Cabinet walls vary in distance from the switch, so this part links the switch's rotor to a handle hub in the wall. Distances are from the switch's middle, along the shaft.
- Rotor: a cross 21.8 mm across, ending at 95 mm. Its four flutes, of 11.6 mm radius, are centred 19.7 mm from the axis, at 45 and 130 degrees either side of front. The joint must slide, and fit one way only.
- Hub stem: 21.9 mm across, reaching 15.2 mm into this part. It has four flutes 90 degrees apart, the first at the front, of 8.5 mm radius, centred 15.5 mm from the axis. A 4.2 mm cross-hole, through the front and rear flutes, lies 9.7 mm from this part's outer end. This joint is permanent.
- The outer end sits at 128.3 to 138.3 mm, depending on the wall, and keeps a flange with a 22.1 mm bore on the hub.
- The switch's bracket has its outer face at 68.5 mm and a 26 mm hole round the shaft. Behind it, a cam on the rotor ends at 66.35 mm. The wall's backing disc has a 26 mm hole.
- Torque 24 N m; 20,000 a year.

A stock tube, 25 mm outside with a 1.5 mm wall, passes the 26 mm hole, and its 22 mm bore suits both the rotor and the hub. It is sawn, zinc plated and then fluted over a mandrel, so the drive shape needs no machining.

Length follows from the wall's range. At 60 mm, the farthest wall leaves 95 - 78.3 = 16.7 mm on the rotor. At the nearest, the inner end is at 128.3 - 60 = 68.3 mm: it enters the bracket's 26 mm hole by 0.2 mm, with 0.5 mm of room all round, and stops 1.95 mm short of the cam.

At the rotor's end four flutes keep full depth for 21 mm, more than that least overlap. They have 0.1 mm of clearance, so the sleeve slides. Their gaps are 85, 90, 85 and 100 degrees, so it goes on one way only.

At the hub's end four even flutes fit the stem tightly, and two dimples pressed into its cross-hole stop the sleeve pulling off. Between these flutes the end still reaches the full 25 mm, so the flange's 22.1 mm bore cannot pass over it.

The model, in FreeCAD:

```python
"""Sleeve. Z = 0 is its inner end, on the rotor; Z runs along the shaft to the hub, and X points to the front with the switch off."""

import FreeCAD as App
import Part
from FreeCAD import Vector

SLEEVE_D, SLEEVE_T, SLEEVE_L = 25, 1.5, 60
LONG_FLUTE = (10, 19.7, (45, 130, -130, -45))  # radius, its centre's distance from the axis, and directions
SHORT_FLUTE = (7, 15.5, (0, 90, 180, 270))
FLUTE_LONG, FLUTE_SHORT = 21, 15
JOURNAL_L = 2.8
PEEN_AT = 12.5
PEEN_R = 2.5

O, Z = Vector(0, 0, 0), Vector(0, 0, 1)


def flutes(wall):
    """Four dents at the rotor's end of the sleeve, and four between them at the hub's; wall: how far under the skin."""
    dents = []
    for start, length, (radius, centre, turns) in ((0, FLUTE_LONG, LONG_FLUTE), (SLEEVE_L, FLUTE_SHORT, SHORT_FLUTE)):
        low = Vector(centre, 0, start - length)
        high = Vector(centre, 0, start + length)
        dent = Part.makeCylinder(radius + wall, 2 * length, low).multiFuse([
            Part.makeSphere(radius + wall, low, Z, -90, 0),
            Part.makeSphere(radius + wall, high, Z, 0, 90),
        ])
        dents += [dent.rotated(O, Z, turn) for turn in turns]
    return Part.makeCompound(dents)


# The cylinders' seams are turned to lie between the flutes' ends
inside = Part.makeCylinder(SLEEVE_D / 2 - SLEEVE_T, SLEEVE_L).rotated(O, Z, 22.5)
inside = inside.cut(flutes(SLEEVE_T)).removeSplitter()

sleeve = Part.makeCylinder(SLEEVE_D / 2, SLEEVE_L).rotated(O, Z, 22.5)
sleeve = sleeve.cut(flutes(0)).removeSplitter()
skin = max(sleeve.Faces, key=lambda f: f.Area)
rims = [e for e in skin.Edges if e.BoundBox.ZLength > 1 and not e.isSeam(skin)]
sleeve = sleeve.makeFillet(SLEEVE_T, rims)
sleeve = sleeve.cut(inside).removeSplitter()

peen_centre = Vector(SHORT_FLUTE[1] - SHORT_FLUTE[0] + 0.1, 0, SLEEVE_L + JOURNAL_L - PEEN_AT)
peen = Part.makeSphere(PEEN_R, peen_centre, Vector(1, 0, 0), -90, -15)
dimple = Part.makeSphere(PEEN_R - SLEEVE_T, peen_centre)
sleeve = sleeve.multiFuse([peen, peen.rotated(O, Z, 180)]).removeSplitter()
sleeve = sleeve.cut([dimple, dimple.rotated(O, Z, 180)]).removeSplitter()

result = sleeve
Part.show(result)
```
